Four of a robot arm's joints are driven from servo motors by HTD 3M belts, 6 mm wide. I want one motor pulley for all four, which makes 6,000 a year.

The driven pulleys have 46, 48, 48 and 32 teeth, and the ratios must be 2.3, 2.4, 2.4 and 1.6. The hardest belt pulls 86 N, or 0.82 N m at the motor, and it reverses. Top speed is 6,000 rpm.

The motor shaft is 8 mm with a flat 0.5 mm deep. It ends 5 mm beyond an 11 mm shoulder and has an M4 thread in its end. Measured from that shoulder, the belt's middle runs at 4.75 mm and the nearest cover lies at 11.7 mm. The driven pulley guides the belt's outer edge, so this one must guide the edge toward the motor. A fitter must be able to change it with a hex key.

The ratios all give 20 teeth, so the pitch diameter is 19.1 mm. I turn it from 6061-T6 and mill the grooves with a form cutter.

The toothed part is 7.5 mm wide for the 6 mm belt. One flange, 1 mm thick and 21.9 mm across, stands on the motor side. It is a separate ring of the same alloy, 15 mm in the bore, because it rises 3.1 mm above the groove roots: in one piece with the teeth, the form cutter would either cut into it or stop short of the grooves' full length. I turn a spigot 15 mm across and 1 mm long, which lies 0.4 mm under the roots, and mill the grooves right through above it. Then I press the ring on against the ends of the teeth and stake the spigot's edge into the 0.2 mm chamfer of the ring's bore. The stake marks stay outside the 11 mm circle that bears on the shaft's shoulder. The model's result is the milled piece, before the ring goes on; the program builds the ring separately, as `flange`.

Torque goes through a broached D bore. At 0.82 N m the flat's edge sees about 140 MPa, half the alloy's yield strength, before counting the clamp. An M4 button screw and a wide washer press the pulley against the shoulder, so it can't rock when the drive reverses.

The screw and washer sit in a well 12.5 mm across and 3.2 mm deep, and end flush at 8.5 mm, clear of the cover. That leaves 1.6 mm of metal under the tooth roots. The clamped web is 5.3 mm thick, 0.3 mm more than the shaft's length, so the washer bears on the pulley and not on the shaft.

The model, in CadQuery:

```python
"""Motor pulley, before its flange ring is pressed on. The teeth start at z = 0; the shaft's shoulder, from which the brief measures, lies at z = -1, and the shaft's end points to +z."""

import math
import cadquery as cq

BUTTON_HEAD = (7.6, 2.2)
WIDE_WASHER = (4.3, 12, 1)  # DIN 9021: bore, outside, thickness

BELT_PITCH = 3
BELT_CORD = 0.38
GROOVE_ROOT, GROOVE_DEPTH, GROOVE_FLARE, GROOVE_TIP = 0.91, 1.28, 12, 0.3  # HTD 3M: radius, depth, degrees a flank, tip radius
PULLEY_FLANGE = 1
SHAFT_FLAT = 0.5

teeth, bore, width = 20, 8, 7.5
pitch_r = teeth * BELT_PITCH / math.tau
r = round(pitch_r - BELT_CORD, 2)
web = width + PULLEY_FLANGE - WIDE_WASHER[2] - BUTTON_HEAD[1]  # From the shoulder to the end screw's washer

FLANGE_SEAT = 15  # the motor pulley's spigot, under the groove roots so that the form cutter runs out above it

well = WIDE_WASHER[1] + 0.5
floor = web - PULLEY_FLANGE

# One groove, open past the rim
centre = r - GROOVE_DEPTH + GROOVE_ROOT
flare = math.radians(GROOVE_FLARE)
flank_x, flank_y = centre - GROOVE_ROOT * math.sin(flare), GROOVE_ROOT * math.cos(flare)
mouth_x, mouth_y = flank_x + 1, flank_y + math.tan(flare)
groove = (
    cq.Workplane("XY")
    .moveTo(mouth_x, mouth_y)
    .lineTo(flank_x, flank_y)
    .threePointArc((centre - GROOVE_ROOT, 0), (flank_x, -flank_y))
    .lineTo(mouth_x, -mouth_y)
    .close()
    .extrude(width)
    .val()
)
grooves = cq.Workplane("XY").polarArray(0, 0, 360, teeth).eachpoint(lambda loc: groove.moved(loc))

# Toothed rim, with its tips rounded
wheel = (
    cq.Workplane("XY")
    .circle(r)
    .extrude(width)
    .cut(grooves)
    .edges("|Z")
    .filter(lambda e: math.hypot(e.Center().x, e.Center().y) > r - 0.01)
    .fillet(GROOVE_TIP)
)

# Spigot for the flange ring
wheel = wheel.union(cq.Workplane("XY").circle(FLANGE_SEAT / 2).extrude(-PULLEY_FLANGE))

# Well for the end screw's head and washer
wheel = wheel.cut(cq.Workplane("XY", origin=(0, 0, floor)).circle(well / 2).extrude(width - floor))

# D bore
flat_x = bore / 2 - SHAFT_FLAT
flat_y = math.sqrt((bore / 2) ** 2 - flat_x**2)
d_bore = (
    cq.Workplane("XY")
    .moveTo(flat_x, flat_y)
    .threePointArc((-bore / 2, 0), (flat_x, -flat_y))
    .close()
    .extrude(width, both=True)
)

result = wheel.cut(d_bore)
```
